Two of these frames, 219 mm apart, hold a 2.3 kg instrument in the nose of a catapulted drone. We build 80 a year. One design should serve front and rear.

Positions are from the nose axis, x across and z up. Four carbon rods, 6 mm, run fore and aft at x ±66, z 36 and z -54; they are bonded in and carry everything back to the fuselage. The instrument's tray is 3 mm thick with its underside at z -26. At each end it has two tenons, 24 wide, at x ±35. Leads pass at x 0, z 5 and z -43 (2.5 mm thick), and at x -30, z 64 (4 mm).

At the front frame the nose shell leaves a radius of 96.8, and the bow behind its seam leaves ±91.7 near z 0. The launch pushes the instrument back with 315 N, shared by both frames. The front one must also take M6 ballast screws low down.

This is a flat frame loaded square to its plane, so I want the shortest way from tenon to rod. It is laser-cut from 6 mm plywood, which is light, bonds well to carbon and needs no tool.

The rim is 8 mm wide on a 96 mm radius, cut flat at x ±91 to clear the seam bow; the top is cut flat too, at z 80. With 0.8 mm left at the front, the ring also steadies the shell. A 15 mm bar crosses under the tray, notched for its tenons, and the leads pass above and below it.

From the bar, a web runs down on each side to the lower rod. Each takes a quarter of the load, 79 N, over the 43 mm from tenon to rod: 3.4 N m on a section about 30 by 6 mm, or 19 MPa. The ears round the rods are 16 mm wide, which leaves almost 5 mm of wood beside each hole. The 6.6 mm ballast holes sit in the webs, close to the rods.

The part in CadQuery (millimetres):

```python
"""Payload ring. Origin on the nose axis, in the front face; x across, y up (the height called z elsewhere), thickness along z, to the rear."""

from math import copysign
import cadquery as cq

BOND = 0.15
CLEAR = {3: 3.4, 4: 4.5, 5: 5.5, 6: 6.6, 8: 8.5, 10: 10.5}  # holes that screws pass
PLY = 3
BULKHEAD_T = 6
RING_R = 96
RING_W = 8
RING_FLAT = 80
RING_SIDE = 91
RODS, ROD_D = [(x, z) for x in (-66, 66) for z in (36, -54)], 6
DECK_Z = -26
BALLAST_AT = (64, -39)  # M6 holes: a lighter instrument is made up with ballast on the front ring, so that the aircraft balances at 30% of its chord

outline = (
    cq.Workplane("XY")
    .center(0, RING_FLAT - 100)
    .rect(2 * RING_SIDE, 200)
    .extrude(BULKHEAD_T)
)
opening_outline = (
    cq.Workplane("XY")
    .center(0, RING_FLAT - RING_W - 100)
    .rect(2 * (RING_SIDE - RING_W), 200)
    .extrude(BULKHEAD_T)
)
deck_bar = (
    cq.Workplane("XY")
    .center(0, DECK_Z + PLY - 15 / 2)
    .rect(200, 15)
    .extrude(BULKHEAD_T)
)
rod_lugs = (
    cq.Workplane("XY")
    .pushPoints([(x + copysign(20, x), z) for x, z in RODS])
    .slot2D(40 + 16, 16)
    .extrude(BULKHEAD_T)
)
# webs take the launch load from the tray's tenons straight to the lower rods
web = (
    cq.Workplane("XY")
    .polyline([(24, DECK_Z), (62, -61), (100, -61), (100, DECK_Z)])
    .close()
    .extrude(BULKHEAD_T)
)

opening = (
    cq.Workplane("XY")
    .circle(RING_R - RING_W)
    .extrude(BULKHEAD_T)
    .intersect(opening_outline)
    .cut(deck_bar)
    .cut(rod_lugs)
    .cut(web)
    .cut(web.mirror("YZ"))
)

ring = (
    cq.Workplane("XY")
    .circle(RING_R)
    .extrude(BULKHEAD_T)
    .intersect(outline)
    .cut(opening)
    .pushPoints([BALLAST_AT, (-BALLAST_AT[0], BALLAST_AT[1])])
    .circle(CLEAR[6] / 2)
    .cutBlind(BULKHEAD_T)
    .pushPoints(RODS)
    .circle((ROD_D + BOND) / 2)
    .cutBlind(BULKHEAD_T)
    .pushPoints([(-35, DECK_Z + PLY), (35, DECK_Z + PLY)])
    .rect(24 + BOND, 2 * PLY + BOND)
    .cutBlind(BULKHEAD_T)
)

result = ring
```
